- Two rod antennas stand upright on the side of a rover's body. This part holds them there.
- Datum: on the outer face of the body's side panel, at the height of the antennas' seats and midway between them.
- The antennas stand 22 mm to each side and 12 mm out from the panel. Each has an M6 stud 10 mm long, a thin nut 10 mm across flats, a body up to 14 mm wide and 25 g of mass.
- The panel is 1.5 mm sheet with two holes for M4 screws, 12 mm to each side and 18 mm below the datum.
- A steered tyre swings past, so nothing may reach more than 20 mm out from the panel.
- Rain, dust and shocks of 5 g. Two are needed a year.

An angle gives both faces that the job needs, one against the panel and one under the antennas. I cut it from 2 mm 5052-H32, which bends well cold, and fold it once with a 2 mm inside radius. It is 64 mm long and black anodised.

The shelf reaches 19 mm out, inside the 20 mm that the tyre leaves. Its 6.6 mm holes stand 12 mm from the panel, which keeps the M6 nuts clear of the bend and leaves 3.7 mm of metal at the outer edge.

The upright leg goes 26 mm down, so 8 mm remains below the screws. These sit between the antennas and lower than the ends of their studs, so a key reaches them straight from outside.

The load is slight: at 5 g each antenna pulls with about 1.2 N. Stiff seats for the nuts decide the thickness, more than strength does.

The model, in build123d:

```python
"""Antenna bracket."""

from collections import defaultdict, namedtuple
from build123d import *

AERIAL_X, AERIAL_PITCH, AERIAL_OUT, AERIAL_Z = 552, 44, 12, 404  # the pair of antennas on the left front panel, above the tyre's sweep
AERIAL_SCREW_X = (AERIAL_X - 12, AERIAL_X + 12)
AERIAL_SCREW_Z = 386
PITCH = {3: 0.5, 4: 0.7, 5: 0.8, 6: 1, 8: 1.25, 10: 1.5, 12: 1.5}
CLEAR = {3: 3.4, 4: 4.5, 5: 5.5, 6: 6.6, 8: 9}
SUNK_HEAD = {3: 6.72, 4: 8.96, 5: 11.2}
DOWN = (0, 0, -1)
STANDING = (Align.CENTER, Align.CENTER, Align.MIN)
Bore = namedtuple("Bore", "at along d depth tap through sink ream", defaults=(0, False, 0, False))
Folding = namedtuple("Folding", "line t r start end")


def clearance(at, along, m, depth, sunk=False):
    return Bore(at, along, CLEAR[m], depth, through=True, sink=SUNK_HEAD[m] if sunk else 0)


def thread_size(hole):
    return next(m for m in PITCH if abs(m - PITCH[m] - hole.d) < 0.01)


def drill(holes):
    """Cuts the holes from the part being built: drilled, tapped and countersunk."""
    kinds = defaultdict(list)
    for hole in holes:
        kinds[hole._replace(at=None, along=None)].append(Plane(hole.at, z_dir=hole.along).location)
    for hole, mouths in kinds.items():
        with Locations(*mouths):
            if hole.tap < hole.depth:
                Cylinder(hole.d / 2, hole.depth, align=STANDING, mode=Mode.SUBTRACT)
            if hole.tap:
                Cylinder(thread_size(hole) / 2, hole.tap, align=STANDING, mode=Mode.SUBTRACT)
            if hole.sink:
                Cone(hole.sink / 2, hole.d / 2, (hole.sink - hole.d) / 2, align=STANDING, mode=Mode.SUBTRACT)


def fold_of(shape):
    """The section of a bent sheet across X, from the (y, z) corners of its middle line."""
    line = [Vector(p) for p in shape.line]
    ways = [(b - a).normalized() for a, b in zip(line, line[1:])]
    lefts = [Vector(-w.Y, w.X) * (shape.t / 2) for w in ways]
    shifts = [lefts[0], *(a + b for a, b in zip(lefts, lefts[1:])), lefts[-1]]
    with BuildSketch() as section:
        Polygon(*[p - s for p, s in zip(line, shifts)], *[p + s for p, s in zip(line, shifts)][::-1], align=None)
        for p, s, a, b in zip(line[1:], shifts[1:], ways, ways[1:]):
            turn = a.cross(b).Z
            fillet(section.vertices().sort_by_distance(p + s * turn)[0], shape.r)
            fillet(section.vertices().sort_by_distance(p - s * turn)[0], shape.r + shape.t)
    return Plane.YZ.offset(shape.start) * section.sketch


AERIAL_SPOTS = [-AERIAL_PITCH / 2, AERIAL_PITCH / 2]
AERIAL_FOLD = Folding([(1, -26), (1, -1), (AERIAL_OUT + 7, -1)], 2, 2, AERIAL_SPOTS[0] - 10, AERIAL_SPOTS[-1] + 10)
AERIAL_HOLES = [Bore((x, AERIAL_OUT, 0), DOWN, 6.6, 2, through=True) for x in AERIAL_SPOTS] + [clearance((x - AERIAL_X, 2, AERIAL_SCREW_Z - AERIAL_Z), (0, -1, 0), 4, 2) for x in AERIAL_SCREW_X]

with BuildPart() as bracket:
    extrude(fold_of(AERIAL_FOLD), AERIAL_FOLD.end - AERIAL_FOLD.start, (1, 0, 0))
    drill(AERIAL_HOLES)

result = bracket.part
```
